This piece stays on top of a gas chromatograph and puts a 7 kg autosampler in the right place each time it is set down. 800 a year.

Datum: the sampler's tray axis on the host's flat top; x right, y to the rear, mm. The sampler's tower axis is at (-57, 127). It must end up 100 from two inlets, whose hot cans, 32 across, stand at (24.9, 184.4) and (-31.1, 223.6). Only the cans can be trusted for position, and air must reach them from the sides.

- Host: M5 screws at (-20, 56), (66, 95), (-75, 300).
- Sampler: locating pins, 6 m6, at (60, 70), (12, 244); M4 hold-down screws from above at (-70, 60), (0.4, 208.9).
- Screw heads under the sampler, 7.6 across and 2.2 high, at (-50, 54), (71, 128), (-77, 247).
- A cable duct, 11.2 wide, hangs to 1 above the host, from the tower axis 88 back, heading 94°.

The cans are the reference, so the plate's edge touches them directly. A 90 degree vee on the first can fixes the plate both ways, and a flat on the second fixes its angle. The tower axis then lies 100 mm from both. Both bays open outward and let air in.

The host's M5 screws pass 6 mm holes, which leaves 0.5 mm each way to push the plate home before tightening.

I laser-cut it from 4 mm mild steel and zinc-plate it. That thickness gives the M4 hold-down threads nearly six turns without inserts and takes in the 2.2 mm screw heads, which sit in 10 mm holes. The pin holes are reamed 0.02 mm under size for a press fit, since a laser edge isn't true enough.

A 14 mm slot clears the duct. It runs into a large window round the tower axis, which also takes out about 0.25 kg.

The part in OpenSCAD (millimetres):

```openscad
// Mount. It is set against the two cans once and stays on the host; the sampler drops on to its pins. Air reaches the cans through its bays.

$fn = 96;
eps = 0.01;

function polar(radius, angle, about = [0, 0]) = about + radius * [cos(angle), sin(angle)];

function rounded(points, radius) = [for (p = points) [p.x, p.y, radius]];

TOWER_AT = [-57, 127];
REACH = 100;
BASE_Z = 4;
INLET_ANGLES = [35, 75];
INLETS = [for (a = INLET_ANGLES) polar(REACH, a, TOWER_AT)];
CAN_D = 32;
DUCT_ANGLE = 94;
DUCT_WAY = 7;
MOUNT_SLOT_X = [12, 88];

function at_duct(x, y) = polar(y, DUCT_ANGLE + 90, polar(x, DUCT_ANGLE, TOWER_AT));

MOUNT_T = BASE_Z;
// a vee on the first can and a flat on the second put the tower's axis at its reach from both
BAY = 22;
VEE = CAN_D / 2 * sqrt(2);

function at_inlet(k, out, along) =
    polar(along, INLET_ANGLES[k] + 90, polar(out, INLET_ANGLES[k], INLETS[k]));

MOUNT_BAYS = concat(
    rounded([for (at = [[30, -BAY], [BAY - VEE, -BAY], [-VEE, 0], [BAY - VEE, BAY], [40, BAY]])
        at_inlet(0, at[0], at[1])], 4),
    [for (at = [[55, -BAY, 4], [-CAN_D / 2, -BAY, 4], [-CAN_D / 2, BAY, 18], [90, BAY, 4]])
        let (p = at_inlet(1, at[0], at[1])) [p.x, p.y, at[2]]]
);
MOUNT_OUTLINE = concat(
    rounded([[-100, 38], [82, 54], [82, 140]], 8),
    MOUNT_BAYS,
    rounded([[-45, 335], [-100, 335]], 8)
);
MOUNT_SLOT = [for (c = [[0, -1], [1, -1], [1, 1], [0, 1]]) at_duct(MOUNT_SLOT_X[c[0]], c[1] * DUCT_WAY)];
MOUNT_WINDOW = rounded(concat([[-84, 70], [44, 82], [50, 139]], MOUNT_SLOT, [[-84, 139]]), 5);
HOST_HOLES = [[-20, 56], [66, 95], [-75, 300]];  // three M5 screws keep the mount on the host when the sampler is lifted off
HOLD_DOWNS = [[-70, 60], polar(REACH, (INLET_ANGLES[0] + INLET_ANGLES[1]) / 2, TOWER_AT)];
DOWEL_D = 6;
FEET = [[-50, 54], [71, 128], [-77, 247]];
DOWEL_FEET = [[60, 70], [12, 244]];
PRESS = 0.02;
LEAD_IN = 0.4;

function xy(p) = [p.x, p.y];
function unit(v) = v / norm(v);

// The arc that rounds corner p between its neighbours a and b.
function arc(a, p, b, r) =
    let (
        u = unit(a - p),
        v = unit(b - p),
        half = acos(u * v) / 2,
        centre = p + unit(u + v) * r / sin(half),
        from = p + u * r / tan(half) - centre,
        start = atan2(from.y, from.x),
        sweep = sign(cross(v, u)) * (180 - 2 * half),
        steps = max(2, ceil($fn * abs(sweep) / 360))
    )
    [for (i = [0 : steps]) polar(r, start + sweep * i / steps, centre)];

// Corners as [x, y, radius].
module outline(points) {
    n = len(points);
    polygon([for (i = [0 : n - 1])
        each arc(xy(points[(i + n - 1) % n]), xy(points[i]), xy(points[(i + 1) % n]), points[i][2])]);
}

module holes(points, d) {
    for (p = points) translate(p) circle(d = d);
}

// Chamfers at the mouths of bores that run down from z.
module lead_ins(z, points, d, size = LEAD_IN) {
    for (p = points)
        translate([p.x, p.y, z - size - 0.1])
            cylinder(h = size + 0.1 + eps, r1 = d / 2 - 0.1, r2 = d / 2 + size + eps);
}

MOUNT_HOLES = [[HOST_HOLES, 6], [FEET, 10], [DOWEL_FEET, DOWEL_D - PRESS], [HOLD_DOWNS, 4]];

module mount() {
    difference() {
        linear_extrude(MOUNT_T)
            difference() {
                outline(MOUNT_OUTLINE);
                outline(MOUNT_WINDOW);
                for (h = MOUNT_HOLES) holes(h[0], h[1]);
            }
        lead_ins(MOUNT_T, DOWEL_FEET, DOWEL_D);
    }
}

mount();
```
